On a tracked mover, an M8 bolt clamps a sliding steel bar, and an eccentric round the same bolt sets the bar's position. This piece sits between the bolt's head (13 mm across flats) and the bar, passes on the clamp load, and lets a fitter turn the eccentric from outside while the bolt is loose. The bar has a 13 mm hole round the bolt. Through it stand the eccentric's two driving dogs, one each side of the bolt: together they are 5 mm wide and 12.8 mm from tip to tip, and they rise 2.7 mm above the bar's face. The bolt's head must not rest on them. It works outdoors in mud. 6,000 are needed a year.

Two jobs meet in one flat piece: a washer for the bolt and a key for the eccentric.

The thickness is 3 mm. The dogs rise 2.7 mm, so the bolt's head stays 0.3 mm clear of them and all its load goes into the bar. The outside is 19 mm, which gives a 3 mm bearing ring round the bar's 13 mm hole, or 2 mm at the flats. These two flats, 17 mm apart, take a spanner and stand outside the bolt's 13 mm head, so both can be held at once, provided that the spanner is a thin one, 3 mm at most. A common one is about 7 mm thick: it turns the eccentric too, but covers some 4 mm of the 5.3 mm high head and keeps a socket off it.

The middle has an 8.5 mm hole for the bolt, crossed by a 5.2 × 13.2 mm slot for the dogs, with 0.2 mm of play across their width. The flats run parallel to the slot, which leaves 2.9 mm of metal beyond each slot end. It is laser-cut from S355, since the washer bridges a hole as wide as the bolt's head, then tumbled and zinc-plated.

The part in CadQuery (millimetres):

```python
"""Cam washer. The clamp bolt's washer; a spanner on its flats turns the eccentric by the two dogs"""

import cadquery as cq

CAM_BORE = 8.5
CAM_NECK_D = 13
CAM_DOG_W = 5
CAM_PLAY = 0.2
CAM_WASHER_D, CAM_WASHER_T, CAM_FLATS = 19, 3, 17

flats = cq.Workplane("XY").rect(CAM_FLATS, 2 * CAM_WASHER_D).extrude(CAM_WASHER_T)
dogs = (
    cq.Workplane("XY")
    .rect(CAM_DOG_W + CAM_PLAY, CAM_NECK_D + CAM_PLAY)
    .extrude(CAM_WASHER_T)
    .edges("|Z")
    .fillet(0.5)
)

washer = (
    cq.Workplane("XY")
    .circle(CAM_WASHER_D / 2)
    .circle(CAM_BORE / 2)
    .extrude(CAM_WASHER_T)
    .intersect(flats)
    .cut(dogs)
)

result = washer
```
